Four of these hold a 350 °C aluminium plate above a thin steel floor at 200 °C; we need 4,000 a year. They should pass as little heat as possible.

Heights are from the floor's upper face. The plate's underside is at 20 mm and must lie level. An M5 screw comes up from below into the plate, with a 15 mm washer under its head. The floor is 1 mm thick and has a slot at each pillar, 10.8 mm long and 8.8 wide. As the plate grows, the pillar has to slide up to 0.7 mm along that slot, with the screw tight, and the slot must guide it.

Soft insulation and a cover sheet lie on the floor, 16.5 mm thick together, with a 15 mm hole round the pillar. The pillar must keep them down. A leaning hand may put 170 N on one pillar.

Steatite stands the heat and conducts about 2.5 W/mK. Through a shank of 13 mm with a 5.5 mm bore, 150 K drives only about 2 W. The load is small for it: 170 N on the 54 mm² of shoulder that rests beside the slot is 3.1 MPa.

The foot is a spigot 8.5 mm in diameter and 1.2 mm long. It reaches 0.2 mm through the floor, so the washer clamps the pillar and not the sheet, and the pillar can slide. In the slot it has 1.15 mm of travel each way and 0.15 mm of side play.

At 16.5 mm the shank widens to a 19 mm head, which covers the 15 mm hole and holds the cover sheet down.

The diameters only grow from foot to head, so the piece can be dry-pressed along its axis. Firing leaves the height uneven. The pillars are therefore fired overlong and ground on the head, standing on the shoulder that rests on the floor.

CAD program (build123d, mm):

```python
"""Ceramic pillar."""

from build123d import *

T = 1
BOARD_T = 8
MICA_T = 0.5
PILLAR_D, PILLAR_BORE, PILLAR_H, PILLAR_HEAD = 13, 5.5, 20, 19  # the heads hold mica and boards down
SPIGOT_D, SPIGOT_H = 8.5, T + 0.2  # the plate screw clamps the pillar and leaves the floor free
UP = (Align.CENTER, Align.CENTER, Align.MIN)
DOWN = (Align.CENTER, Align.CENTER, Align.MAX)
grinding_stock = 0

under_head = 2 * BOARD_T + MICA_T
with BuildPart() as pillar:
    Cylinder(SPIGOT_D / 2, SPIGOT_H, align=DOWN)
    Cylinder(PILLAR_D / 2, under_head, align=UP)
    with Locations((0, 0, under_head)):
        Cylinder(PILLAR_HEAD / 2, PILLAR_H - under_head + grinding_stock, align=UP)
    chamfer(pillar.edges().sort_by(Axis.Z)[-1], 0.5 + grinding_stock)
    Hole(PILLAR_BORE / 2)

result = pillar.part
```
